For the front oil dampers of a 1:6 buggy, design the rod that joins piston to lower end piece. Datum: the face on which the piston's stack rests.

- Stack on one side: a 0.5 mm washer and a 3 mm piston, both for a 3 mm stud, then an M3 lock nut 4 mm high.
- On the other side the rod runs through a guide and an O-ring of 4 mm bore. The stroke is 27.5 mm.
- The lower end piece starts 39.5 mm from the datum and has an M4 thread 10.5 mm deep.

At full extension the spring pulls the stack against the guide with about 17 N. Bump loads bypass the rod. Its outer part is exposed to wet grit, and the seal must stay tight. 4,000 a year.

The seal sets the surface and the material. A plated rod would lose its plating to grit at the O-ring, so this is stainless 303, ground to 4 mm. It also turns and threads easily.

At the piston's end the rod steps down to 3 mm, and the nut clamps washer and piston against that shoulder. The stack is 7.5 mm high and the stud 8 mm, so the nut is fully engaged. With 17 N on an M3 core the stress is about 4 MPa.

From the shoulder the rod is 48 mm long. That leaves 8.5 mm inside the lower end piece, about two diameters of M4 thread, without reaching the bottom of its hole.

The M4 thread is no larger than the rod, so the O-ring slides on over it. A chamfer at its end leads the rubber on, but the thread's crests can still cut it, and a cut ring leaks. So for assembly the thread is wrapped in one turn of thin PTFE tape, pressed into its grooves, and oiled; the tape comes off before the lower end piece is screwed on. The guide, once pressed into the barrel, has less than 0.1 mm of play on the rod and would strip the tape. So it goes on after the O-ring, from the piston's end, and is pressed in with a tube before the stack is fitted.

The part in FreeCAD (millimetres):

```python
"""Front damper rod."""

from math import hypot
import FreeCAD as App
import Part
from FreeCAD import Vector

PITCH = {3: 0.5, 4: 0.7, 5: 0.8, 6: 1, 12: 1, 18: 1}
LOWER_PIN = (35, -11)
KINGPIN_X = 145
KINGPIN_HALF = 26
FRONT_DAMPER_TOP = (37, 66)
FRONT_DAMPER_AT = 62
EYE_REACH = 15
BARREL_TOP = 13
BARREL_FLOOR = 9
ROD_D = 4
ROD_GRIP = 8
ROD_STUD = 8
FRONT_BARREL = 51
REAR_BARREL = 70
SAG = {"Front": 7, "Rear": 9}


def reach(a, b):
    return hypot(*(q - p for p, q in zip(a, b)))


def swung(pin, tip, at):
    """The place on the line from pin to tip that lies at from the pin."""
    return tuple(p + (q - p) * at / reach(pin, tip) for p, q in zip(pin, tip))


LOWER_BALL = (KINGPIN_X, -KINGPIN_HALF)
FRONT_DAMPER_FOOT = swung(LOWER_PIN, LOWER_BALL, FRONT_DAMPER_AT)
FRONT_DAMPER = reach(FRONT_DAMPER_TOP, FRONT_DAMPER_FOOT)


def turned(profile):
    """The corners (radius, z) revolved about z."""
    points = [Vector(r, 0, z) for r, z in profile]
    face = Part.Face(Part.makePolygon(points + points[:1]))
    return face.revolve(Vector(0, 0, 0), Vector(0, 0, 1), 360)


ROD_SHOULDER = {kind: BARREL_TOP + length - BARREL_FLOOR - SAG[kind] for kind, length in (("Front", FRONT_BARREL), ("Rear", REAR_BARREL))}
STUD_D = 3


def damper_rod(length):
    """From its shoulder, against which a lock nut clamps the piston and a washer."""
    end, lead = round(length - EYE_REACH + ROD_GRIP - 1), 0.7 * PITCH[ROD_D]
    return [(0, -ROD_STUD), (STUD_D / 2 - 0.35, -ROD_STUD), (STUD_D / 2, 0.35 - ROD_STUD), (STUD_D / 2, 0), (ROD_D / 2, 0), (ROD_D / 2, end - lead), (ROD_D / 2 - lead, end), (0, end)]


FRONT_ROD = damper_rod(FRONT_DAMPER - ROD_SHOULDER["Front"])

result = turned(FRONT_ROD)
Part.show(result)
```
